- Joins a 60 W servo motor to its reducer, in line, and houses the shaft coupling. Three drives in each robot, six adapters a year.
- Motor face (datum): pilot 14 mm, four M3 threads on a 22 mm circle; shaft 14 mm long; can 40 mm across.
- Reducer's rear face: pilot 30 mm, four M3 threads on a 46 mm circle; input shaft stands out 13.5 mm.
- Both hole patterns at 45° to the side from which the coupling is tightened.
- Coupling: 13 mm across, 20 long, starting 4 mm from the datum, with radial M3 set screws 5.5 and 14.5 mm from its motor end. They are tightened with the adapter in place.
- Leads run past 27 mm from the axis.
- Worst load: 150 N across the encoder's end, 81 mm behind the datum.

The two shafts set the length: 14 + 13.5 = 27.5 mm, so 28 mm keeps their ends 0.5 mm apart.

A spool suits both bolt circles. The motor's screws go in from the reducer's end, through a 30 mm bore, onto a 5 mm floor. The reducer's screws run the full length outside a 36 mm waist, and their heads just clear the motor's can. Both flanges are 52 mm across, inside the line of the leads.

Two 4.5 mm holes through one side of the waist, at 9.5 and 18.5 mm, let a hex key reach the set screws.

The waist's wall is 3 mm. The knock bends it with 150 × 99.5 = 15 N·m at the further hole; on the modulus of about 2,070 mm³ that the hole leaves, that is some 7 MPa, so strength doesn't decide the wall.

Alignment does matter: the piece is turned from 6061-T6 bar with both pilot bores cut in one chucking.

The part in build123d (millimetres):

```python
"""Motor adapter. A spool between motor (z = 0) and reducer, with two holes through which a hex key reaches the coupling's set screws."""

import math
from build123d import *

CLEAR = {3: 3.4, 4: 4.5, 5: 5.5, 6: 6.6, 8: 9.0}
LEAD_IN = 0.4
REDUCER_RING_D = 52
REDUCER_REAR_PILOT = 30
ADAPTER_L, ADAPTER_WAIST, ADAPTER_FLANGES, ADAPTER_PCD = 28, 36, (5, 6), 46
MOTOR_PILOT = 14
MOTOR_PCD = 22
COUPLING_Z = 4
COUPLING_SCREWS = (5.5, 14.5)
ACCESS_D = 4.5
DOWN = (Align.CENTER, Align.CENTER, Align.MAX)


def polar(r, angle):
    return r * math.cos(math.radians(angle)), r * math.sin(math.radians(angle))


def bolt_circle(d, count, start=0):
    return [polar(d / 2, start + 360 * k / count) for k in range(count)]


def at(origin, z=(0, 0, 1), x=None):
    """A place whose z and x axes point the given ways."""
    return Plane(origin=origin, z_dir=z, x_dir=x or ((0, 1, 0) if abs(Vector(z).X) > 0.5 else (1, 0, 0))).location


def on(z, points):
    return Locations(*[(x, y, z) for x, y in points])


def half_section(points):
    """The (radius, z) outline of a round piece, ready to revolve."""
    with BuildSketch(Plane.XZ) as section:
        Polygon(*points, align=None)
    return section.sketch


def bore(d, depth):
    Cylinder(d / 2, depth, align=DOWN, mode=Mode.SUBTRACT)


def lead_in(d):
    Cone(d / 2 - LEAD_IN, d / 2 + LEAD_IN, 2 * LEAD_IN, align=DOWN, mode=Mode.SUBTRACT)


def steps(rows, c=LEAD_IN):
    """The outside of a stepped shaft from (diameter, z from, z to) rows; each convex corner is chamfered."""
    points = []
    for k, (d, z0, z1) in enumerate(rows):
        before, after = rows[k - 1][0] if k else 0, rows[k + 1][0] if k + 1 < len(rows) else 0
        c0, c1 = min(c, (d - before) / 4), min(c, (d - after) / 4)
        points += [(d / 2 - c0, z0), (d / 2, z0 + c0)] if d > before else [(d / 2, z0)]
        points += [(d / 2, z1 - c1), (d / 2 - c1, z1)] if d > after else [(d / 2, z1)]
    return points


def shaft_section(outside):
    return half_section([(0, outside[0][1]), *outside, (0, outside[-1][1])])


ADAPTER_OUTSIDE = steps([(REDUCER_RING_D, 0, ADAPTER_FLANGES[0]), (ADAPTER_WAIST, ADAPTER_FLANGES[0], ADAPTER_L - ADAPTER_FLANGES[1]), (REDUCER_RING_D, ADAPTER_L - ADAPTER_FLANGES[1], ADAPTER_L)], 0.3)
ADAPTER_HOLES, MOTOR_HOLES = bolt_circle(ADAPTER_PCD, 4, 45), bolt_circle(MOTOR_PCD, 4, 45)
ADAPTER_ACCESS = [((ADAPTER_WAIST / 2, 0, COUPLING_Z + z), (1, 0, 0)) for z in COUPLING_SCREWS]

with BuildPart() as adapter:
    revolve(shaft_section(ADAPTER_OUTSIDE), Axis.Z)
    with Locations((0, 0, ADAPTER_L)):
        bore(REDUCER_REAR_PILOT, ADAPTER_L - ADAPTER_FLANGES[0])
        lead_in(REDUCER_REAR_PILOT)
        bore(MOTOR_PILOT, ADAPTER_L)
    with Locations(at((0, 0, 0), (0, 0, -1))):
        lead_in(MOTOR_PILOT)
    with on(ADAPTER_L, ADAPTER_HOLES + MOTOR_HOLES):
        bore(CLEAR[3], ADAPTER_L)
    with Locations(*[at(*hole) for hole in ADAPTER_ACCESS]):
        bore(ACCESS_D, ADAPTER_WAIST / 2)

result = adapter.part
```
